- Job: mounts a servo motor on its machine and holds the bearing that locates the shaft.
- Datum: mounting face and shaft axis; sizes run to the rear.
- Machine: 70 mm square pad, pilot 60 j6 and 2.5 high, four M5 bolts on a 75 circle at 45°.
- Housing: front face at 9, bore 61 H7, M4 threads at radius 35, at 30° and every 90°, anticlockwise as seen from the rear. Its 18 mm bolt pockets lie behind the corners.
- Bearing 12 × 32 × 10 from 7.5 to 17.5, then a 0.3 shim and a DIN 472 32 × 1.2 ring.
- In front of it: a shaft circlip, 18.1 mm across its lugs, from 6.4 to 7.4, and room for an optional 12 × 25 × 5 lip seal.
- Winding resin begins at 17, but leaves a 39 mm hole as far as 20.5.
- Loads at the bearing: 325 N sideways, up to 145 N along the shaft.
- Joint to the housing sealed against water. 10,000 a year.

Pilot, spigot, hub and pockets in one piece suit a die casting, and 10,000 a year pays for the die. A380 it is, with the fits turned afterwards and the mounting face left bare.

The bearing sits in a 38 mm hub, with a wall of 3 mm or more round its seat. It bears on a shoulder at 7.5, and a 1 mm lip stands behind the retaining ring's groove. The 25 mm seal recess ends in a step at 5.9, so a seal can't be pushed onto the turning circlip.

Solid metal between hub and spigot would cast badly. A trough takes it out and leaves a 4 mm floor under the pilot, with four ribs towards the corners to stiffen the hub. Blind holes core out the other thick places.

The M4 heads sink 4.4 mm, just below the mounting face. One screw a side, turned 30°, clears both the pilot and the M5 bolts. The 3.5 mm spigot carries a 1 mm O-ring in a groove 0.75 deep.

The model, in CadQuery:

```python
"""Front end bell."""

from math import cos, radians, sin, tan
import cadquery as cq

FRAME = 70
LEAD_IN = 0.4
CAST_FILLET = 0.8
DRAFT_OUT = 1.5
DRAFT_HUB = 3.5
M4_CLEAR = 4.5
FLANGE_T, FLANGE_R = 9, 6
PILOT_D, PILOT_H = 60, 2.5
MOUNT_PCD, MOUNT_D = 75, 5.8
SEAL_D = 25
SEAL_LEAD, SEAL_SEAT, SEAL_STOP_D = 0.8, 5.9, 23.4  # its lead-in, and the step that keeps it off the circlip
FRONT_SCREW_PCD = 70
FRONT_SCREW_ANGLE = 30
COUNTERBORE_D, COUNTERBORE_DEPTH = 8, 4.4
FRONT_BEARING = (12, 32, 10)  # 6201: bore, outside, width
FRONT_BEARING_Y, FRONT_SEAT_D = 7.5, FRONT_BEARING[1] - 0.02
CLIP_D, CLIP_T, CLIP_GROOVE_W = 33.7, 1.2, 1.3  # DIN 472 32 x 1.2
SHIM_T = 0.3
CLIP_Y = FRONT_BEARING_Y + FRONT_BEARING[2] + SHIM_T
CLIP_GROOVE = (CLIP_Y + CLIP_T - CLIP_GROOVE_W, CLIP_Y + CLIP_T)
FRONT_HUB_D, FRONT_HUB_END = 38, 20
TROUGH_R, TROUGH_FLOOR = (20.2, 27), 1.5
RIB_T, RIB_COUNT, RIB_TOP = 2.5, 4, 8.5
CORING_D, CORING_DEPTH = 5.4, 6
SPIGOT_L, SPIGOT_PLAY = 3.5, 0.03
GROOVE_W = 1.4
GROOVE_DEPTH = 0.75
GROOVE_LAND = 1
FRONT_BORE = 61


def polar(r, angle):
    return r * cos(radians(angle)), r * sin(radians(angle))


def lean(height, angle):
    """What a face gains or loses over a height at a draft angle."""
    return height * tan(radians(angle))


def four(pcd, angle):
    return [polar(pcd / 2, angle + 90 * k) for k in range(4)]


MOUNT_HOLES = four(MOUNT_PCD, 45)
FRONT_SCREWS = four(FRONT_SCREW_PCD, FRONT_SCREW_ANGLE)


def half_section(*points):
    """A sketch of (radius, z) points, to be revolved about z."""
    return cq.Workplane("XZ").polyline(points).close()


def spigot_points(d, face, way):
    """A spigot with its O-ring groove and lead-in, from the face that it stands on to its tip."""
    r, root = d / 2, d / 2 - GROOVE_DEPTH
    steps = [(r, 0), (r, GROOVE_LAND), (root, GROOVE_LAND), (root, GROOVE_LAND + GROOVE_W), (r, GROOVE_LAND + GROOVE_W),
             (r, SPIGOT_L - LEAD_IN), (r - LEAD_IN, SPIGOT_L)]
    return [(radius, face + way * z) for radius, z in steps]


def seal_recess_points():
    """From the pilot's face to the step on which the lip seal stops."""
    return [(SEAL_D / 2 + lean(SEAL_LEAD, 20), -PILOT_H), (SEAL_D / 2, SEAL_LEAD - PILOT_H), (SEAL_D / 2, SEAL_SEAT), (SEAL_STOP_D / 2, SEAL_SEAT)]


def front_trough(top):
    """The cored room between the front bell's hub and spigot, up to z = top, less its ribs."""
    inner, outer = TROUGH_R
    spread = lean(top - TROUGH_FLOOR, DRAFT_HUB)
    trough = half_section((inner, TROUGH_FLOOR), (outer, TROUGH_FLOOR), (outer + spread, top), (inner - spread, top)).revolve()
    foot = RIB_T / 2 + lean(RIB_TOP, DRAFT_HUB)
    rib = (
        cq.Workplane("YZ")
        .polyline([(-foot, 0), (foot, 0), (RIB_T / 2, RIB_TOP), (-RIB_T / 2, RIB_TOP)])
        .close()
        .extrude(FRAME / 2)
        .edges("|X and >Z")
        .fillet(1)
    )
    for k in range(RIB_COUNT):
        trough = trough.cut(rib.rotate((0, 0, 0), (0, 0, 1), 45 + 360 * k / RIB_COUNT))

    def is_corner(edge):
        """Round the floor and up the ends of the ribs, but not along their tops."""
        z = edge.BoundingBox().zmax
        return z < TROUGH_FLOOR + 0.1 or (z < RIB_TOP + 0.1 and edge.geomType() != "LINE")

    return trough.edges().filter(is_corner).fillet(CAST_FILLET)


def coring_pin():
    pin = cq.Solid.makeCone(CORING_D / 2 - lean(CORING_DEPTH, 4), CORING_D / 2 + lean(1, 4), CORING_DEPTH + 1)
    return cq.Workplane(obj=pin).edges("<Z").fillet(CAST_FILLET)


seat, (seat_end, groove_end) = FRONT_SEAT_D / 2, CLIP_GROOVE
spigot_end = FLANGE_T + SPIGOT_L
bell = (
    cq.Workplane("XY")
    .placeSketch(cq.Sketch().rect(FRAME, FRAME).vertices().fillet(FLANGE_R))
    .extrude(FLANGE_T, taper=DRAFT_OUT)
)
# pilot, spigot and bearing hub
bell = bell.union(
    half_section((0, -PILOT_H), (PILOT_D / 2 - LEAD_IN, -PILOT_H), (PILOT_D / 2, LEAD_IN - PILOT_H), (PILOT_D / 2, FLANGE_T),
                 *spigot_points(FRONT_BORE - SPIGOT_PLAY, FLANGE_T, 1), (FRONT_HUB_D / 2, spigot_end),
                 (FRONT_HUB_D / 2, FRONT_HUB_END - LEAD_IN), (FRONT_HUB_D / 2 - LEAD_IN, FRONT_HUB_END), (0, FRONT_HUB_END)).revolve()
)
bell = bell.cut(front_trough(spigot_end + 1))
# seal recess, bearing seat and the retaining ring's groove
bell = bell.cut(
    half_section((0, -PILOT_H), *seal_recess_points(), (SEAL_STOP_D / 2, FRONT_BEARING_Y), (seat, FRONT_BEARING_Y), (seat, seat_end),
                 (CLIP_D / 2, seat_end), (CLIP_D / 2, groove_end), (seat, groove_end),
                 (seat, FRONT_HUB_END - LEAD_IN), (seat + LEAD_IN, FRONT_HUB_END), (0, FRONT_HUB_END)).revolve()
)
# the thick place across each corner from its screw is cored out from the back
for x, y in FRONT_SCREWS:
    bell = bell.cut(coring_pin().translate((y, x, FLANGE_T - CORING_DEPTH)))
bell = (
    bell.copyWorkplane(cq.Workplane("XY", origin=(0, 0, FLANGE_T)))
    .pushPoints(MOUNT_HOLES)
    .hole(MOUNT_D)
)
# the screws go in from the front, where the workplane's y is turned over
front = cq.Plane(origin=(0, 0, 0), xDir=(1, 0, 0), normal=(0, 0, -1))
bell = (
    bell.copyWorkplane(cq.Workplane(front))
    .pushPoints([(x, -y) for x, y in FRONT_SCREWS])
    .cboreHole(M4_CLEAR, COUNTERBORE_D, COUNTERBORE_DEPTH)
)

result = bell
```
